- Frames a blind, camera-like lens in the nose of a toy quadcopter; 100,000 pieces yearly.
- Datum: craft's middle on the floor, nose toward -y, z up, mm.
- Nose wall: outer face y = -36.3, about 1 thick, split at z = 20 into frame below and canopy above. The opening is 17 wide and runs from z = 10.3 to 23.4.
- Behind the wall, the frame has a rib on each side with its front face at y = -34.1, from x = 7.2 outward, up to z = 19.6.
- Lens: 9.6 across, axis level at z = 16.7, put in from behind. Its flange is 10.6 across and 1 thick; the cylinder stands 2.75 in front of the flange, and should stand out by at least 0.5.
- The bezel is laid into the frame from above, before the canopy closes.
- It takes nose-first bumps and must not fall in or out.

Since the opening is split between two shells, the bezel can be trapped there without a fastener. Two ears behind the plate reach 0.5 mm past its sides. They sit between the nose wall and the frame's ribs, so a push from the front ends on the ribs and a pull ends on the wall. The canopy then closes over the top.

The plate is 16.8 by 12.9 mm, which leaves 0.1 mm all round, and stands 0.3 mm proud of the nose. At 1.55 mm thick it lets the lens stand 1.2 mm in front of the plate, and 0.7 mm in front of the ring round the hole. The hole is 9.72 mm, which gives cement a gap of 0.06 mm per side, and the lens's flange bears on the back.

It is ABS, moulded along the lens's axis, so hole, ears and the raised 11.6 mm ring all release in one direction. The gate can sit on the back, out of sight.

The part in CadQuery (millimetres):

```python
"""Nose bezel."""

import math
import cadquery as cq

SEAM = 20  # where frame and covers meet
WALL = 0.95
NOSE_Y = -36.3
BEZEL = (8.4, (3.3, 2.4), (9.6, 4))  # half width; height and fullness above and below the seam
BEZEL_T, BEZEL_PROUD = 1.55, 0.3
EAR_X, EAR_Z = (6.8, 8.9), (16.5, 20.6)  # behind the nose's wall
LENS_Z = 16.7
LENS_D = 9.6
RING_D = 11.6
RING_H = 0.5
GLUE_GAP = 0.12


def arch(outline, half, high, full, *, base, side, draft, spans=12):
    """Adds to the outline a curve across X that rises (side 1) or hangs (side -1) from base. full: 2 an ellipse, 4 nearly square."""
    lean, fine = min(draft * high, 0.6 * half), []
    for k in range(401):
        turn = k * math.pi / 400
        rise = math.sin(turn) ** (2 / full) if 0 < k < 400 else 0
        x = (half - lean * rise) * math.copysign(abs(math.cos(turn)) ** (2 / full), -math.cos(turn))
        fine.append(cq.Vector(x, base + side * rise * high))
    run = [0]
    for a, b in zip(fine, fine[1:]):
        run.append(run[-1] + (b - a).Length)
    points = [fine[0]]
    for k in range(1, spans):
        s = run[-1] * k / spans
        i = sum(r <= s for r in run) - 1
        points.append(fine[i] + (fine[i + 1] - fine[i]) * ((s - run[i]) / (run[i + 1] - run[i])))
    points.append(fine[-1])
    ways = [cq.Vector(lean, way * side * high).normalized() * (run[-1] / spans) for way in (1, -1)]
    return outline.spline(points, tangents=ways, parameters=list(range(spans + 1)), scale=False)


def bezel_plate(y0, y1):
    """The bezel's outline, drawn out along y."""
    wide, (up, up_full), (down, down_full) = BEZEL
    outline = cq.Workplane("XZ", origin=(0, y0, 0))
    for side, high, full in ((1, up, up_full), (-1, down, down_full)):
        outline = arch(outline, wide, high, full, base=SEAM, side=side, draft=0.05)
    return outline.wire().extrude(y0 - y1)


def nose_plane(y):
    """Square to the lens's axis, looking forward."""
    return cq.Workplane("XZ", origin=(0, y, LENS_Z))


face = NOSE_Y - BEZEL_PROUD
ring = nose_plane(face).circle(RING_D / 2).extrude(RING_H, taper=25)
ears = (
    cq.Workplane("XZ", origin=(0, face + BEZEL_T - 0.1, 0))
    .pushPoints([(side * sum(EAR_X) / 2, sum(EAR_Z) / 2) for side in (1, -1)])
    .rect(EAR_X[1] - EAR_X[0], EAR_Z[1] - EAR_Z[0])
    .extrude(-(WALL + 0.05))
)
opening = nose_plane(face).circle((LENS_D + GLUE_GAP) / 2).extrude(3, both=True)

result = bezel_plate(face, face + BEZEL_T).union(ring).union(ears).cut(opening)
```
